Requirements for the upper deck of a drone frame, on which the battery is strapped:

- Datum: centre of the board stack, x toward the tail, in mm.
- It lies on supports with M3 screws at (-69.5, ±12.8), (-28, ±13.5), (25, ±13.5) and (86, ±12.75).
- A camera mount covers it from x = -73.5 to -24 and shares the first four screws. The battery gets the rest.
- The battery pulls with up to 26 N, spread along the plate. Its fabric strap runs round the edges and mustn't be cut or creep along the plate.
- Propellers sweep past on both sides, so stay within 25 of the centre line.
- Keep it light and low in cost, and don't let it short a chafed battery lead.
- Number needed: 500 a year.

A chafed lead must not short through the deck, so it is phenolic laminate, which is also cheap and light. It is 2 mm thick and routed.

The longest span, between the screws at x = 25 and 86, is 61 mm. The spread battery load gives 26 N × 61 mm / 8 = 198 N·mm there. Beside the cut-outs, 16 mm of width remains, so the stress is 198 / 10.7 mm³ = 19 MPa, which the laminate bears.

For most of its length the plate is 27.2 mm wide. It widens at the middle screws and again behind x = 57, to 40 mm. The waist between these shoulders keeps the strap from creeping. Both edges of the outline are broken by 0.3 mm, since the strap bends round them; the plate is turned over once for this.

Windows and chevrons lighten it on both sides of an uncut middle strip. The screw holes are 3.2 mm, which takes up small errors between eight supports.

The model, in CadQuery:

```python
"""Top plate. Both edges are broken, since the battery strap runs round them."""

import math

import cadquery as cq

M3_CLEAR = 3.2
EDGE_BREAK = 0.3
LEAD_IN = 0.3  # at the mouths of the screw holes
TOP_T = 2.0
CAGE_TOP = (-69.5, 12.8)
FRONT_POST, MIDDLE_POST, REAR_POST = (-28.0, 13.5), (25.0, 13.5), (86.0, 12.75)
WAIST = 13.6
TOP_HALF = [(-69.0, 5.5, 1.5), (-73.3, 7.0, 1.5), (-73.3, 16.5, 3.5), (-62.0, 16.5, 3), (-58.0, WAIST, 3), (-41.0, WAIST, 3),
            (-36.5, 17.2, 3), (-26.0, 17.2, 3), (-23.0, WAIST, 2), (20.3, WAIST, 2), (23.0, 17.1, 3), (27.0, 17.1, 3),
            (29.7, WAIST, 2), (57.0, WAIST, 2), (62.5, 20.0, 2), (67.5, 19.7, 3), (71.0, 17.7, 4), (90.7, 16.4, 3),
            (90.7, 6.8, 2), (87.0, 5.9, 3), (84.2, 2.2, 4)]
TOP_WINDOWS = [
    [(-44.0, 2.5, 1.2), (-21.5, 2.5, 1.2), (-20.1, 4.3, 1.2), (-23.7, 9.1, 2), (-42.0, 9.1, 2), (-45.4, 4.3, 1.2)],
    [(5.3, 3.1, 1.2), (27.7, 3.1, 1.2), (29.3, 5.5, 1.5), (26.5, 9.1, 2), (6.8, 9.1, 2), (3.9, 4.9, 1.2)],
    [(57.3, 3.0, 1.5), (78.3, 3.0, 1.5), (79.4, 5.7, 2), (75.0, 11.0, 2.5), (61.5, 12.0, 2.5), (56.0, 5.7, 1.5)]]
CHEVRON = [(4.3, 3.7, 1.5), (9.0, 9.6, 0.8), (4.6, 9.6, 0.8), (2.8, 7.5, 1)]  # the half at +x
CHEVRON_X = (-8.4, 41.7)


def both_sides(places):
    """Each place and its mirror image in y, the left one first."""
    return [(x, side * y) for x, y in places for side in (-1, 1)]


def whole(half):
    """A symmetric outline from the corners of its half at +y."""
    return half + [(x, -y, r) for x, y, r in reversed(half)]


def outline(corners):
    """A closed wire from corners (x, y, radius), which may run either way round."""
    wire = cq.Workplane("XY")
    for i, (x, y, r) in enumerate(corners):
        corner = cq.Vector(x, y)
        back = (cq.Vector(*corners[i - 1][:2]) - corner).normalized()
        ahead = (cq.Vector(*corners[(i + 1) % len(corners)][:2]) - corner).normalized()
        half_angle = back.getAngle(ahead) / 2
        setback = r / math.tan(half_angle)
        start = corner + back * setback
        middle = corner + (back + ahead).normalized() * (r / math.sin(half_angle) - r)
        end = corner + ahead * setback
        wire = wire.lineTo(start.x, start.y) if i else wire.moveTo(start.x, start.y)
        wire = wire.threePointArc((middle.x, middle.y), (end.x, end.y))
    return wire.close()


plate = outline(whole(TOP_HALF)).extrude(TOP_T).faces("|Z").edges().chamfer(EDGE_BREAK)

chevron = outline(CHEVRON + [(-x, y, r) for x, y, r in reversed(CHEVRON)]).extrude(TOP_T)
openings = [outline(window).extrude(TOP_T) for window in TOP_WINDOWS]
openings += [chevron.translate((x, 0, 0)) for x in CHEVRON_X]
for opening in openings:
    plate = plate.cut(opening).cut(opening.mirror("XZ"))

result = (
    plate.faces(">Z")
    .workplane(origin=(0, 0, TOP_T))
    .pushPoints(both_sides([CAGE_TOP, FRONT_POST, MIDDLE_POST, REAR_POST]))
    .cskHole(M3_CLEAR, M3_CLEAR + 2 * LEAD_IN, 90)
)
```
